This piece closes a toy robot's eye from behind, carries the eye on the head and supports its circuit board. Take the eye's rear face as datum: the ABS housing starts at 1.4 mm, 31.4 mm square outside with 10 mm corners and 28.6 mm inside, and the board's rear face is at 13.4 mm, with its plug 9.6 mm below centre. Two kit pins enter from behind, 4 mm to each side of centre and 5 mm above it; each snaps into a 4.9 mm bore 5.9 mm long with a 5.8 mm counterbore at both ends, about 8 mm in all. The lead leaves through a bought grommet that clips into a 6 mm hole in a 1.4 mm wall, 3 mm below centre, and may be pulled with 60 N. We need 100,000 a year, and children must not be able to open the eye.

Everything stands on one plate, 31.4 mm square and 1.4 mm thick, which is also the wall the grommet needs. It is moulded in ABS and ultrasonically welded to the ABS housing, so there is nothing to undo. Two flat faces would weld weakly and unevenly, so a pointed ridge, 0.3 mm high and 0.6 mm wide, runs all round the plate, where the middle of the housing's 1.4 mm wall lands. It is drawn as moulded and reaches 0.3 mm into the housing's place; the weld melts it, and the housing comes down on the plate.

A thin rim rises 1.5 mm above the plate and fits the housing with 0.08 mm a side, so it centres the back while the weld is made. Four posts at 9.4 mm from the centre lines reach up to 13.4 mm and hold the board near its corners, clear of the plug.

The two pin holes share one boss, 7.7 mm wide and 7.8 mm high, because a pin's beads need the full depth to snap behind. Two pins also keep the eye from turning. The grommet's 6 mm hole lies just below the boss. The mould parts in the plate, and pins from both halves meet in the pin holes, so no slides are needed. The posts' place leaves 0.9 mm between each and the rim. At 9.8 mm from the centre lines it would be only 0.3 mm, and the mould's steel between them would be too thin to last.

CAD program (CadQuery, mm):

```python
"""Eye back."""

import cadquery as cq

PITCH = 8
WIDE = 7.4
THICK = 7.8
DRAFT = 0.7
HOLE, LAND = 4.9, 2.95                    # pin hole, and half the length of its bore
MOUTH = 5.8                               # its counterbore; 6.2 would leave too thin a rim
EYE = 31.4
EYE_R = 10
EYE_WALL = 1.4
EYE_BOARD_Z = 13.4
EYE_HOLES, EYE_POSTS = ((-4, 5), (4, 5)), 9.4      # posts further out would leave too thin a steel beside the rim
GROMMET_Y = -3
GROMMET_D = 6
WELD_WIDE, WELD_HIGH = 0.6, 0.3           # the ridge that melts to make the weld


def both_ways(*half):
    """A (radius, z) profile followed by its mirror image below z = 0."""
    return [*half, *((r, -z) for r, z in half[::-1] if z)]


def pin_hole():
    profile = both_ways((HOLE / 2, LAND), (MOUTH / 2 - 0.03, LAND), (MOUTH / 2, PITCH / 2), (0, PITCH / 2))
    return cq.Workplane("XZ").polyline(profile).close().revolve(360, (0, 0), (0, 1))


def eye_outline(less=0):
    return cq.Sketch().rect(EYE - 2 * less, EYE - 2 * less).vertices().fillet(EYE_R - less).reset()


def weld_ridge():
    """A pointed ridge all round the plate, where the middle of the shell's wall lands; drawn as moulded."""
    middle, half = EYE_WALL / 2, WELD_WIDE / 2

    def slope(side):
        return (
            cq.Workplane("XY", origin=(0, 0, EYE_WALL))
            .placeSketch(
                eye_outline(middle + side * half),
                eye_outline(middle - side * half).moved(cq.Location((0, 0, 2 * WELD_HIGH))),
            )
            .loft(ruled=True)
        )

    return slope(-1).cut(slope(1))      # its two slopes cross at the tip


# Its spigot locates it in the shell for ultrasonic welding, and its posts hold the board
plate = cq.Workplane("XY").placeSketch(eye_outline()).extrude(EYE_WALL)
spigot = (
    cq.Workplane("XY").placeSketch(eye_outline(EYE_WALL + 0.08)).extrude(EYE_WALL + 1.5)
    .cut(cq.Workplane("XY").placeSketch(eye_outline(EYE_WALL + 1.2)).extrude(EYE_WALL + 1.5))
)
posts = (
    cq.Workplane("XY")
    .rarray(2 * EYE_POSTS, 2 * EYE_POSTS, 2, 2)
    .circle(2.6 / 2)
    .extrude(EYE_BOARD_Z, taper=DRAFT)
)
(x1, y1), (x2, y2) = EYE_HOLES
strip = (
    cq.Workplane("XY", origin=((x1 + x2) / 2, (y1 + y2) / 2, 0))
    .slot2D(x2 - x1 + WIDE + 0.3, WIDE + 0.3)
    .extrude(THICK, taper=DRAFT)
)

part = plate.union(weld_ridge()).union(spigot).union(posts).union(strip)
for x, y in EYE_HOLES:
    part = part.cut(pin_hole().translate((x, y, THICK / 2)))
part = part.cut(
    cq.Workplane("XY", origin=(0, GROMMET_Y, 0)).circle(GROMMET_D / 2).extrude(EYE_WALL, both=True)      # the lead passes it
)

result = part
```
